The toy robot's right arm is posed by hand, must stay put, and comes off when the child rebuilds the kit. It ends in a claw that carries nothing.

Datum: the shoulder axis, where it leaves the flat side of the chest. A solid peg, 4 mm in diameter and 4.3 mm long, stands out there. The arm should turn through at least 270°.

Room: no part of the arm may stand further than 9 mm out from the chest, where the wheels begin. The gearbox's top is 26 mm below the axis and its front 11 mm ahead. With the upper arm plumb, the claw must hang in front of it, no more than 30 mm ahead of the axis.

It should pull off with 10 to 20 N. 200,000 a year, handled by children from eight.

Friction on the peg does the holding. A boss 6.6 mm across reaches in to 0.2 mm from the chest, so that the socket covers nearly the whole peg. It guides with 0.12 mm of play, and three ribs, 0.08 mm tight, grip near its tip. About 15 N should pull the arm off, to be tested, and 15 × 2 mm = 30 mN m holds the pose. The arm's own weight asks about 0.06.

It is one ABS moulding. The limb is 2.9 mm thick and bends forward at the elbow, so the claw hangs ahead of the gearbox, 23.7 mm in front of the axis at its tip. It still meets the gearbox near the ends of its swing.

The claw is 3.5 mm thick with a fixed jaw gap of 2.6. Its outermost face is 6.2 mm from the chest.

The upper arm and the claw's root are cored from the inner side, which leaves walls there of 1.1 to 1.3 mm that don't sink and an outer face without hollows. Three places stay thicker: the rim above the socket, 1.9 mm, the claw's jaws, 1.75 mm at their roots, and the solid forearm, about 3 × 2.9 mm at its thickest. They may sink a little, which the first mouldings will show.

The limb's rim and the two hollows are drawn without draft, so they would drag in the mould. Before it is cut they must get 1°, narrowing toward the outer face. Over the limb's 2.9 mm that takes 0.05 mm a side.

CAD program (build123d, mm):

```python
"""Right arm."""

from build123d import *

DRAFT = 1  # degrees, on the boss; the claw's rim has 0.6 of it, the limb's rim and the hollows none
WALL = 1.2
RIB = 1.1
TIGHT = 0.08  # interference of moulded pegs that are gripped on ribs or on a short band
LEAD_IN = 0.3
CLOSE_PLAY = 0.12  # of the peg in its socket, on the diameter
FLOAT = 0.2  # between faces that run past each other
CHEST_W = 28.2
PEG_D, PEG_END_X, PEG_GRIP_L = 4, 18.4, 1  # solid pegs, gripped near their tips
ARM_X, ARM_T, ARM_R = 16.8, 2.9, 4
ARM_BOSS_D = 6.6
ARM_BOSS_L = ARM_X - CHEST_W / 2 - FLOAT
ELBOW_FRONT_Z, ELBOW_REAR_Z, ELBOW_FRONT_R, ELBOW_REAR_R = -11.4, -10.6, 5, 7
WRIST_Y, WRIST_T = -15.2, 1.9
ARM_POCKET_DEPTH, ARM_POCKET_END = 1.6, -7.2
CLAW_AT, CLAW_SIZE, CLAW_BEVEL, CLAW_T = (-20.6, -21.7), 6.1, 1.35, 3.5
JAW_GAP, JAW_DEPTH = 2.6, 2.5


def span(x0, x1, y0, y1):
    """A rectangle between those bounds."""
    with BuildSketch() as sketch:
        with Locations(((x0 + x1) / 2, (y0 + y1) / 2)):
            Rectangle(abs(x1 - x0), abs(y1 - y0))
    return sketch.sketch


def rounded_outline(corners):
    """A polygon of corners (u, v, radius); radius 0 stays sharp."""
    with BuildSketch() as sketch:
        Polygon(*[(u, v) for u, v, _ in corners], align=None)
        for u, v, radius in corners:
            if radius:
                fillet(sketch.vertices().sort_by_distance((u, v, 0))[0], radius)
    return sketch.sketch


def bore_cutter(d, z0, z1, mouths):
    """A bore from z0 to z1 with a lead-in at the heights listed in mouths."""
    lead = min(LEAD_IN, d / 6)
    start = [(d / 2 + lead, z0), (d / 2, z0 + lead)] if z0 in mouths else [(d / 2, z0)]
    end = [(d / 2, z1 - lead), (d / 2 + lead, z1)] if z1 in mouths else [(d / 2, z1)]
    with BuildPart() as bore:
        with BuildSketch(Plane.XZ):
            Polygon((0, z0), *start, *end, (0, z1), align=None)
        revolve(axis=Axis.Z)
    return bore.part


def gripping_bore(d, mouth, floor, grip_l):
    """A socket for a solid pin of diameter d. It guides with play; over the last grip_l three narrow ribs are TIGHT on the pin.
    They bed in, so that the grip varies little with the sizes. One rib lies toward -y."""
    r, crest, ramp = (d + CLOSE_PLAY) / 2, (d - TIGHT) / 2, 0.6
    with BuildPart() as ribs:
        with BuildSketch(Plane.XZ):
            Polygon((crest, floor), (crest, floor - grip_l), (r + 0.05, floor - grip_l - ramp), (r + 0.05, floor), align=None)
        revolve(axis=Axis.Z)
        with BuildSketch(Plane.XY.offset(mouth)):
            with PolarLocations(r, 3, -90):
                Rectangle(r, d / 4)
        extrude(amount=floor - mouth, mode=Mode.INTERSECT)
    with BuildPart() as bore:
        add(bore_cutter(2 * r, mouth, floor, [mouth]))
        add(ribs.part, mode=Mode.SUBTRACT)
    return bore.part


def make_left_arm():
    """The right arm's mirror image, which is mirrored back below. The shoulder axis is the x axis, and the robot faces -y.
    The limb's inner face lies on x = 0, 2.7 mm out from the chest; the boss reaches back toward the chest."""
    (claw_y, claw_z), half = CLAW_AT, CLAW_SIZE / 2
    wrist_top, wrist_bottom = claw_z + WRIST_T / 2 + 0.3, claw_z - WRIST_T / 2 + 0.3
    limb = rounded_outline([
        (ARM_R, ARM_R, ARM_R - 0.01), (-ARM_R, ARM_R, ARM_R - 0.01), (-ARM_R, ELBOW_FRONT_Z, ELBOW_FRONT_R),
        (WRIST_Y - 0.6, wrist_top, 1.5), (claw_y + 2, wrist_top, 0), (claw_y + 2, wrist_bottom, 0),
        (WRIST_Y + 0.6, wrist_bottom, 3), (ARM_R, ELBOW_REAR_Z, ELBOW_REAR_R)])
    with BuildSketch() as pocket:  # on the inner side, from the boss to the forearm
        add(limb & span(ARM_POCKET_END - RIB, ARM_R, claw_z, RIB))
        offset(amount=-RIB)
        fillet(pocket.vertices().group_by(Axis.X)[0], 0.3)
    with BuildPart() as claw:
        with BuildSketch(Plane.YZ) as jaws:
            with Locations(CLAW_AT):
                Rectangle(CLAW_SIZE, CLAW_SIZE)
            chamfer(jaws.vertices(), CLAW_BEVEL)
            add(span(claw_y - half, claw_y - half + JAW_DEPTH, claw_z - JAW_GAP / 2, claw_z + JAW_GAP / 2), mode=Mode.SUBTRACT)
            fillet(jaws.vertices().filter_by(lambda v: v.X > claw_y - half + 0.1), 0.3)
        extrude(amount=CLAW_T, taper=DRAFT * 0.6)
    with BuildPart() as arm:
        extrude(Plane.YZ * limb, ARM_T)
        fillet(arm.faces().sort_by(Axis.X)[-1].edges(), 0.45)
        add(claw.part)
        extrude(Plane.YZ * pocket.sketch, ARM_POCKET_DEPTH, mode=Mode.SUBTRACT)
        with BuildSketch(Plane.YZ) as hollow:  # the claw is cored from the inner side
            add(span(claw_y - half + JAW_DEPTH + RIB, claw_y + half - RIB, claw_z - half + RIB + 0.1, claw_z + half - RIB - 0.1))
            chamfer(hollow.vertices().group_by(Axis.X)[-1], 0.7)
        extrude(amount=CLAW_T - WALL, mode=Mode.SUBTRACT)
        with BuildSketch(Plane.YZ.offset(-ARM_BOSS_L)):
            Circle(ARM_BOSS_D / 2)
        extrude(amount=ARM_BOSS_L + ARM_POCKET_DEPTH, taper=-DRAFT)
        with Locations(Rot(0, 90, 0)):
            add(gripping_bore(PEG_D, -ARM_BOSS_L, PEG_END_X - ARM_X, PEG_GRIP_L), mode=Mode.SUBTRACT)
    return arm.part


left = make_left_arm()
with BuildPart() as arm:
    mirror(left, Plane.YZ)

result = arm.part
```
